You have the left bracket of a drone's tilting camera head. It carries that side of the head and holds the servo's output still, so that the servo turns the head through 90°.

Datum: middle of the tilt axis; x left, y aft, z up, mm. The head's side is at x 12, its wall 1.2 thick with a 7.2 hole on the axis. The servo's output ends at x 13.2; it is 3.8 round with flats 3.0 apart and gives up to 15 mN·m. A hull boss, 3.9 across with a 1.35 hole, points forward at x 15.7, z 5.1, ending at y 6.7. A plate 1.3 thick has its front at y 13.9 and a notch from x 12.25 to 13.55, open below z −2.9.

Keep within x 22, y −12 in front and z −12 below. Only the front is open to a screwdriver. 100,000 a year.

The bracket is a bearing, a clamp for the servo and a cover, all in one ABS moulding with 1.2 mm walls, hollow toward the head.

On the axis a trunnion of 6.95 mm reaches through the head's wall and carries it with 0.25 mm of clearance. Its end has a pocket for the output, 0.06 mm tighter than the flats, so the joint has no backlash. At 15 mN·m each flat presses with about 10 N.

The screw has to come from the front, so it passes a 3.7 mm hole in the front wall and crosses the hollow to a seat 1.2 mm thick, right against the boss's end. The seat is a rib on the outer face and the upper wall. A solid block with a well for the screw would be 2.8 mm thick toward the outer face and nearly 4 mm at its upper edge, so the face would sink there and the moulding would cool slowly. The thickest place left is the trunnion, 2.1 mm round the hole behind its pocket, whose core has to pass between the flats; a faint sink can remain over it and over the seat.

Behind the seat a fork-shaped opening in the back wall clears the boss; it is open toward the head, so the mould's halves form it. Only the screw's two holes need a slide. Its pin runs through the mould's core and nicks the trunnion's top by 0.2 mm, which lets the screw's head by. No well guides the screw, so it goes in on a magnetic bit. One screw alone would let the bracket swivel, so a tongue 1.2 mm thick stands in the plate's notch.

The outline follows a 10 mm radius round the axis in front and below. The outer face is at x 20.3 with a 2 mm rounded edge.

CAD program (build123d, mm):

```python
"""Left cheek."""

import math
from functools import cache
from build123d import *

WALL = 1.2
SHUT_OFF = 3.5  # lean of an opening's edge, where the mould's halves shut on each other
PLAY = 0.1
LEAD_IN = 0.3
CLEAR = 1.9
WELL = 3.6
BOSS = 4.0
CHEEK_X, CHEEK_R, CHEEK_BACK, CHEEK_EDGE_R = (12.3, 20.3), 10, 13.9, 2
CHEEK_SCREW, CHEEK_SEAT, TRUNNION_D, TRUNNION_X = (15.7, 5.1), 5.5, 7, 10.4
CRADLE_T = 1.3
CHEEK_TONGUE = (-5.4, -3)  # z; it stands in a notch of the cradle, so that the cheek can't turn on its screw
SPLINE_D = 3.8
SPLINE_FLATS = 3.0
UP = (Align.CENTER, Align.CENTER, Align.MIN)


def polar(r, angle):
    return r * math.cos(math.radians(angle)), r * math.sin(math.radians(angle))


def slope(angle):
    return math.tan(math.radians(angle))


def figure(points, r=0, inset=0):
    """A polygon, drawn in by inset, with its corners rounded."""
    with BuildSketch() as sketch:
        Polygon(*points, align=None)
        if inset:
            offset(amount=-inset, kind=Kind.INTERSECTION)
        if r:
            fillet(sketch.vertices(), r)
    return sketch.sketch


def prism(sketch, start, end, taper=0, plane=Plane.XY):
    """A sketch extruded along the plane's normal; it narrows toward end by the taper."""
    with BuildPart() as solid:
        with BuildSketch(plane.offset(start)):
            add(sketch)
        extrude(amount=end - start)
        if taper:
            way = plane.z_dir * (end - start)
            draft(solid.faces().filter_by(lambda face: abs(face.normal_at().dot(plane.z_dir)) < 0.1), Plane(plane.offset(start).origin, z_dir=way), taper)
    return solid.part


def across(sketch, x0=-60, x1=60, taper=0):
    """A sketch in (y, z), extruded along x."""
    return prism(sketch, x0, x1, taper, Plane.YZ)


def pins(places, d, tip, root, taper=0, plane=Plane.XY):
    """Round bosses or cores, d across at the tip and drafted toward the root."""
    radii = (d / 2, d / 2 + abs(root - tip) * slope(taper))
    with BuildPart(plane.offset(min(tip, root))) as solid:
        with Locations(*places):
            if taper:
                Cone(*(radii if tip < root else radii[::-1]), abs(root - tip), align=UP)
            else:
                Cylinder(d / 2, abs(root - tip), align=UP)
    return solid.part


def pins_y(places, d, tip, root, taper=0):
    """The same along y, at places (x, z)."""
    return pins(places, d, -tip, -root, taper, Plane.XZ)


def pins_x(places, d, tip, root, taper=0):
    """The same along x, at places (y, z)."""
    return pins(places, d, tip, root, taper, Plane.YZ)


def cheek_outline(inset=0.0):
    r = CHEEK_R
    with BuildSketch() as side:
        with BuildLine():
            CenterArc((0, 0), r, 86, 196)
            Polyline(polar(r, 282), (10, -8.4), (CHEEK_BACK, -5), (CHEEK_BACK, r - 1), polar(r, 86))
        make_face()
        if inset:
            offset(amount=-inset, kind=Kind.INTERSECTION)
        fillet(side.vertices().filter_by_position(Axis.X, 5, 20), 2.6 - inset / 2)
    return side.sketch


@cache
def cheek_body(wall=0.0):
    inner, outer = CHEEK_X
    with BuildPart() as body:
        for x, inset in ((inner, 0), (outer - wall, 0.15)):
            with BuildSketch(Plane.YZ.offset(x)):
                add(cheek_outline(wall + inset))
        loft(ruled=True)
        fillet(body.faces().sort_by(Axis.X)[-1].edges(), CHEEK_EDGE_R - wall)
    return body.part


def cheek_well():
    """The screw's way through front wall and seat, cored from the front."""
    with BuildPart() as well:
        add(pins_y([CHEEK_SCREW], WELL - 0.1, CHEEK_SEAT, -CHEEK_R - 2, 0.5))
        add(pins_y([CHEEK_SCREW], CLEAR, CHEEK_SEAT, CHEEK_SEAT + WALL))
    return well.part


def cheek_fork():
    """The room behind the screw's seat, for the hull's boss"""
    (x, z), inner, r = CHEEK_SCREW, CHEEK_X[0] - 1, BOSS / 2 + PLAY
    mouth = r + (x - inner) * slope(SHUT_OFF)
    with BuildPart() as fork:
        with BuildSketch(Plane.XZ.offset(-CHEEK_SEAT - WALL)):
            with Locations((x, z)):
                Circle(r)
            Polygon((x, z - r), (x, z + r), (inner, z + mouth), (inner, z - mouth), align=None)
        extrude(amount=-10)
    return fork.part


@cache
def cheek():
    """The left cheek with a plain trunnion."""
    z, inner = CHEEK_SCREW[1], CHEEK_X[0]
    front, back = CHEEK_SEAT - PLAY, CHEEK_SEAT + WALL + PLAY  # well and fork trim it to the wall's thickness at the screw
    with BuildPart() as seat:  # a rib, since a solid block would sink on the outer face
        add(across(figure([(front, z - 3.5), (back, z - 3.5), (back, CHEEK_R + 1), (front, CHEEK_R + 1)]), CHEEK_X[1], inner + 0.6, 0.5))
        add(cheek_body(WALL / 2), mode=Mode.INTERSECT)
    with BuildPart() as shell:
        add(cheek_body())
        end = CHEEK_BACK + CRADLE_T - PLAY
        add(prism(figure([(inner, CHEEK_BACK - 2.5), (inner + WALL, CHEEK_BACK - 2.5), (inner + WALL, end - LEAD_IN), (inner + WALL - LEAD_IN, end),
                          (inner, end)]), *CHEEK_TONGUE))
        add(cheek_body(WALL), mode=Mode.SUBTRACT)
        add(seat.part)
        add(pins_x([(0, 0)], TRUNNION_D - 0.05, TRUNNION_X + 0.3, CHEEK_X[1] - 1, 0.5))
        add(pins_x([(0, 0)], TRUNNION_D - 0.65, TRUNNION_X, TRUNNION_X + 0.3, 45))
        add(cheek_well(), mode=Mode.SUBTRACT)
        add(cheek_fork(), mode=Mode.SUBTRACT)
    return shell.part


def spline_outline(less=0.0):
    with BuildSketch() as spline:
        Circle(SPLINE_D / 2 - less)
        Rectangle(SPLINE_FLATS - 2 * less, SPLINE_D, mode=Mode.INTERSECT)
    return spline.sketch


with BuildPart() as part:
    add(cheek())
    add(across(spline_outline(0.03), TRUNNION_X, TRUNNION_X + 2.9), mode=Mode.SUBTRACT)  # tight on the servo's flats
    add(pins_x([(0, 0)], 2.8, CHEEK_X[1] - WALL, TRUNNION_X + 2.9, 0.5), mode=Mode.SUBTRACT)

result = part.part
```
